- Holds a backward-looking pallet camera on a truck's arch, and covers it from the front.
- Datum: plate's top edge and middle line; distances run down the plate.
- Support: a wedge block behind it, 132 wide, with M4 threads at ±58, 18 and 51 down.
- Camera: behind it, 0.22 kg, with M4 threads at ±58, 170 down. Its foot is 130 wide, its body 44 high.
- The camera's aim may shift by no more than 0.2° under 1 g.
- People pass close by: no sharp corners.
- Indoors, visible; 300 a year.

The camera hangs 119 below the last support screw, so stiffness is the question. A 3 mm aluminium plate 150 wide has a second moment of 337 mm⁴. Under 2.2 N it tilts by 2.2 x 119²/(2 x 70,000 x 337) = 0.0007 rad. The 169 of plate below that screw weighs 2.0 N itself, and adds 2.0 x 169²/(6 x 70,000 x 337) = 0.0004 rad. Together that is 0.0011 rad, or 0.06°, within the 0.2° allowed.

Aluminium keeps it to about 0.27 kg. It is laser-cut flat and painted white; no bend is needed, because the wedge sets the angle.

The plate is 150 x 220. That covers the camera's foot by 10 on each side and its body by 28 below. Corners have a radius of 14. Left as laser-cut, the edges could cut a hand, so they are broken by 0.3 all round, on both faces, before painting; the program notes this and draws them square. Six 4.5 holes, in three rows at ±58, take all the screws from the front.

CAD program (CadQuery, mm):

```python
"""White plate."""

import cadquery as cq

SIDES = (1, -1)
CLEAR = {3: 3.4, 4: 4.5, 5: 5.5, 6: 6.6, 8: 9, 10: 11, 12: 13.5}  # ISO 273 clearance holes
EDGE_BREAK = 0.3  # of the laser-cut edges all round, on both faces, before painting; they are drawn square
WHITE_PLATE = (150, 220, 3)
WHITE_SCREW_X = 58
WHITE_ROWS = (18, 51, 170)

WHITE_SCREWS = [(s * WHITE_SCREW_X, -row) for row in WHITE_ROWS for s in SIDES]

plate = (
    cq.Workplane("XY")
    .box(*WHITE_PLATE, centered=(True, False, False))
    .translate((0, -WHITE_PLATE[1], 0))
    .edges("|Z")
    .fillet(14)
)
screw_holes = cq.Workplane("XY").pushPoints(WHITE_SCREWS).circle(CLEAR[4] / 2).extrude(WHITE_PLATE[2])

result = plate.cut(screw_holes)
```
